Job: close the underside of a small drone's rear arm and support the lower end of its rotor shaft. Left and right arms are mirrored. Measure from the rotor axis and the arm's lower edge, +x outward.

The arm's opening is 7.1 mm wide and widens to 6.35 mm radius round the axis, with a nose of 4.45 mm radius round x = 3.9. The cover ends at x = -31.5, where the arm's edge rises and the opening runs on into the neck. The arm's bosses, with 1.1 mm pilots, end at height 2.6 at (-6.7, ±4.9), in 4 mm pockets, and at (-28.6, 0). In the nose there is a ledge with its top at height 7 and an opening 2.8 mm wide, x = 5.65 to 7.55.

The bronze bush is 3.5 mm across and 2 mm long, with its top at 1.2; the shaft ends at -0.5. A gear wheel of 6 mm radius turns on the shaft, with its underside at 1.9. A 7 mm motor lies at height 5.2, from x = -8.4 to -24.9, on foam squeezed to 0.5 mm.

The floor is 5.2 mm below the arm's edge. A landing can push up with 10 N under the axis. Quantity: 200,000 a year.

The bush sets the shape. It reaches 0.8 mm below the arm's edge, so the plate bulges into a dish 1.8 mm deep with a 1 mm floor. That closes the bearing against dirt from below and still clears the ground by 3.4 mm. The bush presses into a housing with 0.04 mm of interference.

The rest is a 1.2 mm ABS plate, injection moulded without slides; a notch under the hook's barb lets the mould reach it. Being symmetrical, it fits both arms.

Three countersunk 1.4 mm screws pass through sleeves that meet the arm's bosses. The nearest two lie behind the axis, so a hook at the nose keeps the front from gaping. A 2.6 mm web joins those two sleeves.

Two saddle ribs follow the motor 0.1 mm away. In normal running the foam carries it; in a hard landing the ribs do.

The model, in FreeCAD:

```python
"""Pod cover."""

import math
import FreeCAD as App
import Part
from FreeCAD import Vector

WALL = 1  # ABS walls and ribs
DRAFT = 0.7  # degrees
PLAY = 0.1  # a side, between mouldings
THROUGH = 1.6
SUNK_HEAD = 2.5
SUNK_BY = 0.15
REAR = dict(heel=-31.5)
BEAM_W = 9.2
BEAM_WALL = 1.05  # leaves just the motor's diameter inside
COVER_T = 1.2
POD_R = 7.4
POD_NOSE_R = 5.5
POD_NOSE_AT = 3.9
POD_H = 11
GUARD_LEVEL = 7
EAR_AT = (-6.7, 4.9)
EAR_D = 3.8
EAR_H = 2.6
EAR_WEB = 2.6  # ties the two ears across the cover
COVER_SCREW_AT = -28.6
HOOK_X = (6.2, 7.5)  # a hook holds the cover at the arm's nose
HOOK_W = 2.6
HOOK_BARB = (0.55, 1.2)  # reach and height
DISH_DEEP = 1.8
DISH_R = 6.9
DISH_BEVEL = 1.1
MOTOR_D = 7  # coreless motor 716
MOTOR_L = 16.5
MOTOR_FACE = -8.4
MOTOR_Z = 5.2
MOTOR_RESTS = (-10.3, -23)  # saddles on the cover
GRIP = 0.04  # interference of the bush, which is also trapped between its seat and the rotor
BUSH_D = 3.5
BUSH_L = 2
BUSH_Z = (-0.8, 8.4)


def tan(degrees):
    return math.tan(math.radians(degrees))


def box(x0, x1, y0, y1):
    """A rectangular outline, as a function of the inset."""
    def plan(inset):
        a, b, c, d = x0 + inset, x1 - inset, y0 + inset, y1 - inset
        return Part.makePolygon([Vector(a, c, 0), Vector(b, c, 0), Vector(b, d, 0), Vector(a, d, 0), Vector(a, c, 0)])
    return plan


def prism(plan, z0, z1, draft, inset=0):
    """An outline drawn at z0 and run to z1, leaning in by draft. plan: a function of the inset."""
    start = plan(inset).translated(Vector(0, 0, z0))
    end = plan(inset + tan(draft) * abs(z1 - z0)).translated(Vector(0, 0, z1))
    return Part.makeLoft([start, end], True, True)


def posts(spots, d, z0, z1, draft=DRAFT):
    """Round bosses or holes, d across at z0 and narrowing toward z1."""
    height, way = abs(z1 - z0), Vector(0, 0, z1 - z0)
    places = [Vector(x, y, z0) for x, y in spots]
    if draft:
        return [Part.makeCone(d / 2, d / 2 - tan(draft) * height, height, place, way) for place in places]
    return [Part.makeCylinder(d / 2, height, place, way) for place in places]


ORIGIN = [(0, 0)]


def pod_plan(inset):
    big, small = POD_R - inset, POD_NOSE_R - inset
    c = (POD_R - POD_NOSE_R) / POD_NOSE_AT
    s = math.sqrt(1 - c * c)
    a, b = Vector(big * c, big * s, 0), Vector(POD_NOSE_AT + small * c, small * s, 0)
    a2, b2 = Vector(a.x, -a.y, 0), Vector(b.x, -b.y, 0)
    return Part.Wire([
        Part.Arc(a, Vector(-big, 0, 0), a2).toShape(),
        Part.LineSegment(a2, b2).toShape(),
        Part.Arc(b2, Vector(POD_NOSE_AT + small, 0, 0), b).toShape(),
        Part.LineSegment(b, a).toShape()])


def motor_room(fit):
    return Part.makeCylinder((MOTOR_D + fit) / 2, MOTOR_L, Vector(MOTOR_FACE, 0, MOTOR_Z), Vector(-1, 0, 0))


EARS = [(EAR_AT[0], way * EAR_AT[1]) for way in (1, -1)]
COVER_SCREW = [(COVER_SCREW_AT, 0)]


def hook():
    """Snaps onto the ledge in the arm's nose, and keeps the front of the cover from gaping."""
    (back, front), (reach, height), seat = HOOK_X, HOOK_BARB, GUARD_LEVEL + 0.02
    side = [(back, 0), (front, 0), (front + reach, seat - 1), (front + reach, seat + 0.2), (front - 0.3, seat + height), (back + 0.3, seat + height), (back, COVER_T)]
    profile = Part.makePolygon([Vector(x, -HOOK_W, z) for x, z in side + side[:1]])
    part = Part.Face(profile).extrude(Vector(0, 2 * HOOK_W, 0))
    return part.common(prism(box(0, 2 * POD_R, -HOOK_W / 2, HOOK_W / 2), 0, POD_H, 0.5))


def under_barb():
    half = HOOK_W / 2 + PLAY
    return prism(box(HOOK_X[1], 2 * POD_R, -half, half), GUARD_LEVEL + 0.02, -1, -0.5)


def arm_cover(arm):
    """The plate that closes an arm from below and carries the motor's pad and the lower bush."""
    half = BEAM_W / 2 - BEAM_WALL - PLAY
    cover = prism(box(arm["heel"], 0, -half, half), 0, COVER_T, DRAFT)
    cover = cover.fuse(prism(pod_plan, 0, COVER_T, DRAFT, BEAM_WALL + PLAY)).removeSplitter()
    cover = cover.fuse(posts(ORIGIN, 2 * DISH_R, 0, DISH_BEVEL - DISH_DEEP, 0) + posts(ORIGIN, 2 * DISH_R, DISH_BEVEL - DISH_DEEP, -DISH_DEEP, 45)).removeSplitter()
    cover = cover.cut(posts(ORIGIN, 2 * (DISH_R - DISH_BEVEL) - 1.4, BUSH_Z[0], COVER_T + 0.1, -5))
    cover = cover.fuse(posts(ORIGIN, BUSH_D + 2 * WALL, BUSH_Z[0], BUSH_Z[0] + BUSH_L - 0.2)).removeSplitter()
    cover = cover.cut(posts(ORIGIN, BUSH_D - GRIP, BUSH_Z[0], BUSH_Z[0] + BUSH_L, 0))
    cover = cover.fuse(posts(EARS + COVER_SCREW, EAR_D, 0, EAR_H - 0.3, 0) + posts(EARS + COVER_SCREW, EAR_D, EAR_H - 0.3, EAR_H, 45)).removeSplitter()
    cover = cover.fuse(prism(box(EAR_AT[0] - EAR_WEB / 2, EAR_AT[0] + EAR_WEB / 2, -EAR_AT[1], EAR_AT[1]), 0, COVER_T + 0.5, DRAFT)).removeSplitter()
    # The hook, and the notch under its barb through which the mould reaches
    cover = cover.fuse(hook()).removeSplitter()
    cover = cover.cut(under_barb())
    # Saddles that catch the motor in a hard landing
    cover = cover.fuse([prism(box(x - WALL / 2, x + WALL / 2, -half + 0.4, half - 0.4), COVER_T, MOTOR_Z - 2, DRAFT) for x in MOTOR_RESTS]).removeSplitter()
    return cover.cut(motor_room(2 * PLAY))


def cover_screw_seats():
    spots, mouth = EARS + COVER_SCREW, SUNK_HEAD + 2 * SUNK_BY
    return posts(spots, mouth, 0, mouth / 2 - 0.5, 45) + posts(spots, THROUGH, 0, EAR_H, 0)


result = arm_cover(REAR).cut(cover_screw_seats()).removeSplitter()
Part.show(result)
```
